A robot's forearm rolls ±190° at up to 430°/s, driven by a small pinion through this gear at a reduction of about 10 to 1. The pinion (module 1.25, 10 straight teeth, 25° pressure angle, profile shift 0.5 module, 15.5 mm tip and 10.6 mm root diameter) lies across the roll axis, 22 mm beside it, and its axis is the datum. Its teeth lie from 61 to 73 mm out along that axis, from the point nearest the roll axis. Forward of the datum, a spacer ring of 100 to 106 mm diameter bears at 18 mm and a 99.96 mm spigot reaches back to 15.3 mm; a 100 mm seal ring comes from the rear up to 10.5 mm. Eight M5 screws on 89 mm clamp the stack, cables need a 78 mm bore, and the gear enters through a 159 mm opening. Torque is 44 N m, 110 at the peak, in grease; 2,000 a year.

The pinion crosses the axis, so the teeth go on the ring's rear face. A face gear needs no adjustment along the pinion, only along the roll axis. With 103 teeth the reduction is 10.3.

The 150 mm outside passes the 159 mm opening. The pinion pushes square to its own axis, so its lever about the roll axis is 67 mm, and the teeth from 131 to 150 mm diameter carry 110 / 0.067 = 1.6 kN at the peak. Their flanks are relieved by 0.008 mm at the ends, so that a slight tilt does not load an edge.

Inside the teeth is a 4.5 mm web with the 78 mm bore and the eight screw holes. A recess on each side centres the spigot and the seal ring. The web stays 0.3 mm clear of the spigot, so the front face bears on the spacer alone.

It is turned from 16MnCr5 tube, its teeth are milled, and it is case-hardened in a quench press to hold it flat. The seats are then ground true to the teeth.

The model, in CadQuery:

```python
"""J4 ring gear. It lies about the roll axis, z, which points forward; the datum, the pinion's axis, is at z = 220."""

import math
import cadquery as cq

LEAD_IN = 0.5  # chamfer on every spigot, shaft end and bore
SLIP = 0.04

# The pinion: involute teeth; addendum and profile shift are in modules
MODULE, PINION_TEETH = 1.25, 10
ADDENDUM, SHIFT = 0.7, 0.5
PRESSURE = math.radians(25)
PITCH = MODULE * PINION_TEETH
BASE = PITCH * math.cos(PRESSURE)
TIP = PITCH + 2 * (SHIFT + ADDENDUM) * MODULE
ROOT = PITCH + 2 * (SHIFT - 1.25) * MODULE
BACKLASH = 0.015 + 0.0002 * PITCH

# The face gear: the pinion's axis runs along heading, offset beside the centre
TEETH = 103
INNER, OUTER = 131, 150
J4_PINION_X = 220
J4_OFFSET = 22
J4_SLANT = 28
PLAY, CROWNING = 0.03, 0.008  # between the flanks; relief at the teeth's ends
TOP = J4_PINION_X + ROOT / 2 + 0.25 * MODULE
BACK = 238

ROOT_BORE = 78
SCREW_CIRCLE, SCREW_COUNT, SCREW_CLEARANCE = 89, 8, 5.5


def half(d):
    """Half a tooth's thickness on that diameter, in radians."""
    def involute(a):
        return math.tan(a) - a

    on_pitch = (math.pi / 2 + 2 * SHIFT * math.tan(PRESSURE)) / PINION_TEETH - BACKLASH / PITCH
    return on_pitch + involute(PRESSURE) - involute(math.acos(min(BASE / d, 1)))


def flank(x, z, side):
    """y of one flank of the gap on +x: as far as a tooth of the pinion, lengthened as a shaper's is, gets to that side while it rolls through."""
    depth = abs(z - J4_PINION_X)

    def reached(across):
        rolled = math.atan2(across, depth) - side * half(2 * math.hypot(across, depth))
        turned_by = rolled * PINION_TEETH / TEETH
        return (-J4_OFFSET + across - x * math.sin(turned_by)) / math.cos(turned_by)

    chord = math.sqrt((TIP / 2 + 0.4 * MODULE) ** 2 - depth ** 2)
    y = side * max(side * reached(chord * k / 200) for k in range(-200, 201))
    from_middle = (4 * math.hypot(x, y) - INNER - OUTER) / (OUTER - INNER)
    return y + side * (PLAY / 2 + CROWNING * from_middle ** 2)


def crown_gap():
    """One gap of a face gear, lofted along x through sections of two flanks and a round root."""
    near = math.sqrt(INNER ** 2 / 4 - (J4_OFFSET + 1.4 * MODULE) ** 2) - 0.1
    far = math.sqrt(OUTER ** 2 / 4 - (J4_OFFSET - 1.7 * MODULE) ** 2) + 0.1
    over, low = TOP - 0.02, J4_PINION_X + TIP / 2
    levels, sections = [over + (low - over) * k / 4 for k in range(5)], []
    for x in (near + (far - near) * k / 8 for k in range(9)):
        left, right = (
            cq.Edge.makeSpline([cq.Vector(x, flank(x, z, side), z) for z in levels], parameters=list(range(5)))
            for side in (-1, 1)
        )
        a, b = left.endPoint(), right.endPoint()
        width = (b - a).Length
        root = cq.Edge.makeBezier(
            [a, a + left.tangentAt(1) * (0.45 * width), b + right.tangentAt(1) * (0.45 * width), b]
        )
        lid = cq.Edge.makeLine(right.startPoint(), left.startPoint())
        sections.append(cq.Wire.assembleEdges([left, root, right, lid]))
    return cq.Solid.makeLoft(sections)


# The half section (r, z), its outer corners chamfered
outline = [
    (OUTER / 2 - LEAD_IN, TOP),
    (OUTER / 2, TOP + LEAD_IN),
    (OUTER / 2, BACK - LEAD_IN),
    (OUTER / 2 - LEAD_IN, BACK),
    (50 + LEAD_IN, BACK),
    (50, BACK - LEAD_IN),
    (50, 235),
    (ROOT_BORE / 2 + LEAD_IN, 235),
    (ROOT_BORE / 2, 235 - LEAD_IN),
    (ROOT_BORE / 2, 230.5 + LEAD_IN),
    (ROOT_BORE / 2 + LEAD_IN, 230.5),
    (50 + SLIP / 4, 230.5),
    (50 + SLIP / 4, 228.5 + LEAD_IN),
    (50 + SLIP / 4 + LEAD_IN, 228.5),
    (INNER / 2, 228.5),
    (INNER / 2, TOP + LEAD_IN),
    (INNER / 2 + LEAD_IN, TOP),
]

gear = (
    cq.Workplane("XZ")
    .polyline(outline)
    .close()
    .revolve(360, (0, 0, 0), (0, 1, 0))
    .faces(">Z")
    .workplane()
    .polarArray(SCREW_CIRCLE / 2, 22.5, 360, SCREW_COUNT)
    .hole(SCREW_CLEARANCE)
)

gap = crown_gap()
gaps = cq.Workplane("XY").polarArray(0, -J4_SLANT, 360, TEETH).eachpoint(lambda at: gap.moved(at))

result = gear.cut(gaps)
```
